A small swimming robot holds its two soft fins in a clamp under a watertight box. This part is the clamp's upper jaw. Datum: middle of the clamping face, x to starboard, y forward.

- Eight wet actuator tabs, 10 mm wide and 0.28 mm thick, lie at y = ±10 and ±30, from x = ±10 out to the jaw's edge at x = ±20. New tabs are slid in from the side.
- The fin roots are 80 mm long.
- Six M2.5 screws come from below at x = ±16, y = 0 and ±20, pulling 40 N each. The box stays glued on top, so no tool reaches there; round 6 x 3 mm nuts lock the screw ends.
- Two 2 mm dowels at (8, 36.5) and (0, -36.5) rise 2 mm above the face.
- A float of 17 x 66 mm passes through the middle.
- A contact foil is glued to the face. Epoxy must reach the back of its pads, which span x = ±12 to ±20.
- Insulating, in fresh water. Two a year.

The jaw must insulate, stay flat and hold a thread under a lasting pull, so I take 2.5 mm glass-epoxy laminate (FR4), milled to 40 x 80 mm with a 17 x 66 mm window. That leaves side rails of 11.5 mm and end bars of 7 mm.

The six screw holes are tapped, because the clamp has to be worked from below. The frame gives one diameter of thread and the 3 mm nuts bring it to 5.5 mm, or 2.2 diameters. The holes lie midway between tabs.

Each side rail is a beam on four tabs, with a 40 N screw midway in each span. The moment is highest at the outer screws: 0.175 x 40 x 20 = 140 N mm, some 15 MPa across the hole. The screws pull all the time, and cast acrylic bears only about 10 MPa for long, less at a tapped hole in water. An acrylic jaw would be overloaded by half and might craze and crack there. FR4 bears 15 MPa for years, insulates and takes the same thread. At 1.85 g/cm³ the jaw weighs 9.3 g, 3.3 g more than in acrylic; over the box's 28 cm² or so at the waterline, that sets the boat about 1.2 mm deeper. An end tab gets only 14 N, an inner one 46 N.

Both long edges of the clamping face have a bevel 0.8 mm wide at 30°, which leads the tabs in. The dowel holes are 2.1 mm. Eight 1.5 mm holes at x = ±17.5 let epoxy run down onto the pads.

CAD program (CadQuery, mm):

```python
"""Upper frame. Tapped, so the clamp is eased from below and a fin is changed with the box left on."""

import math
import cadquery as cq

STRIP_PITCH = 20
STRIP_Y = [(k - 1.5) * STRIP_PITCH for k in range(4)]
FRAME_W, FRAME_L, FRAME_T, FRAME_R = 40, 80, 2.5, 1  # FR4 sheet: acrylic would craze at the tapped holes
WINDOW_W, WINDOW_L, WINDOW_R = 17, 66, 1.5
LEAD_W, LEAD_ANGLE = 0.8, 30  # a bevel on both jaws leads the tabs in
SCREW_X = 16
SCREW_D = 2.5
SCREW_AT = [(side * SCREW_X, k * STRIP_PITCH) for side in (1, -1) for k in (-1, 0, 1)]
DOWEL_HOLE = 2.1
DOWEL_Y = (FRAME_L + WINDOW_L) / 4
DOWEL_AT = [(8, DOWEL_Y), (0, -DOWEL_Y)]  # out of line, so frames and foils go on one way only
DROP_X = 17.5
DROP_HOLE = 1.5
DROP_AT = [(side * DROP_X, y) for side in (1, -1) for y in STRIP_Y]
JAW_X = FRAME_W / 2 - LEAD_W
LEAD_H = LEAD_W * math.tan(math.radians(LEAD_ANGLE))


def jaw_bevels():
    """Both long edges of the frame's clamping face, which lies at z = 0 and looks down."""
    bevel = (
        cq.Workplane("XZ")
        .polyline([(JAW_X, 0), (FRAME_W / 2, 0), (FRAME_W / 2, LEAD_H)])
        .close()
        .extrude(FRAME_L / 2, both=True)
    )
    return bevel.mirror("YZ", union=True)


window = (
    cq.Workplane("XY")
    .rect(WINDOW_W, WINDOW_L)
    .extrude(FRAME_T)
    .edges("|Z")
    .fillet(WINDOW_R)
)

frame = (
    cq.Workplane("XY")
    .rect(FRAME_W, FRAME_L)
    .extrude(FRAME_T)
    .edges("|Z")
    .fillet(FRAME_R)
    .cut(window)
    .cut(jaw_bevels())
    .faces(">Z")
    .workplane(origin=(0, 0, 0))
    .tag("top")
    .pushPoints(SCREW_AT)
    .hole(SCREW_D)
    .workplaneFromTagged("top")
    .pushPoints(DOWEL_AT)
    .hole(DOWEL_HOLE)
    .workplaneFromTagged("top")
    .pushPoints(DROP_AT)
    .hole(DROP_HOLE)
)

result = frame
```
